This is the fixed inner length of a drone's folding arm. A rotor at its far end lifts 146 N at most, 715 mm from your tube's inner end, which is the datum.

A clamp of 35 mm bore holds the tube at 9 mm. A socket of 35.1 mm bore holds it from 46 to 97 mm, and a hinge sleeve of the same bore from 209 mm to its shoulder at 267 mm. The socket has a level 4.1 mm cross hole at 89 mm, and the sleeve has two, at 224 and 257 mm; the tube must match them. Power and signal wires run inside, and a rubber plug will be cut to suit your bore.

Crews must be able to see damage after a knock. Expect spray mist and daily washing. 240 a year.

Bending is greatest where the tube leaves the socket, at 97 mm: 146 N x 618 mm = 90 N m. A 35 x 1.5 mm tube has a section modulus of 1,268 mm³, so the stress is 71 MPa, less than a third of the yield of 6061-T6.

Carbon would be lighter, but it can crack under a clamp without showing it. Aluminium bends visibly.

Stock tube is sawn to 267 mm, so that it seats on the hinge's shoulder. Three 4.1 mm holes go through both walls in a jig, at 89, 224 and 257 mm. They lie level with the axis, where lift causes almost no bending stress. A sharp edge or a burr could cut through a power wire's insulation. Before anodising, both ends are therefore chamfered 0.3 mm inside and outside, which leaves 0.9 mm of the wall flat to seat on the shoulder, and the holes are deburred on both faces of the wall. The 32 mm bore leaves ample room for the wires. Anodising protects the tube from the spray.

CAD program (build123d, mm):

```python
"""Inner tube."""

from build123d import *

HINGE_R = 360
TUBE_D = 35
TUBE_WALL = 1.5
END_CHAMFER = 0.3  # inside and outside, at both ends
SLEEVE_D = 41
RIVET_HOLE = 4.1
ROOT_R = 159  # from the drone's middle, like HINGE_R and TUBE_START; the socket's cross hole lies ROOT_RIVET_X further out
ROOT_RIVET_X = 15
TUBE_START = 85
SLEEVE_STOP = 8
HINGE_RIVETS = (18, 51)
X = Vector(1, 0, 0)
Y = Vector(0, 1, 0)
UP = (Align.CENTER, Align.CENTER, Align.MIN)
CUT = Mode.SUBTRACT


def boss(d, at, way, length, mode=Mode.ADD):
    with Locations(Plane(at, z_dir=way)):
        Cylinder(d / 2, length, align=UP, mode=mode)


def hole(d, at, way, depth, lead=0):
    """A plain hole; lead is the 45 degree chamfer or countersink at its mouth."""
    boss(d, at, way, depth, CUT)
    if lead:
        with Locations(Plane(at, z_dir=way)):
            Cone(d / 2 + lead, d / 2, lead, align=UP, mode=CUT)


def cross_hole(d, x, z=0):
    hole(d, (x, -SLEEVE_D, z), Y, 2 * SLEEVE_D)


INNER_TUBE_L = HINGE_R - SLEEVE_STOP - TUBE_START
INNER_TUBE_HOLES = [r - TUBE_START for r in (ROOT_R + ROOT_RIVET_X, *(HINGE_R - x for x in HINGE_RIVETS))]
d = TUBE_D
thick = TUBE_WALL
length = INNER_TUBE_L
holes = INNER_TUBE_HOLES
hole_d = RIVET_HOLE

with BuildPart() as tube:
    boss(d, (0, 0, 0), X, length)
    hole(d - 2 * thick, (0, 0, 0), X, length)
    chamfer(tube.edges().filter_by(GeomType.CIRCLE), END_CHAMFER)
    for x in holes:  # deburred on both faces of the wall before anodising
        cross_hole(hole_d, x)

result = tube.part
```
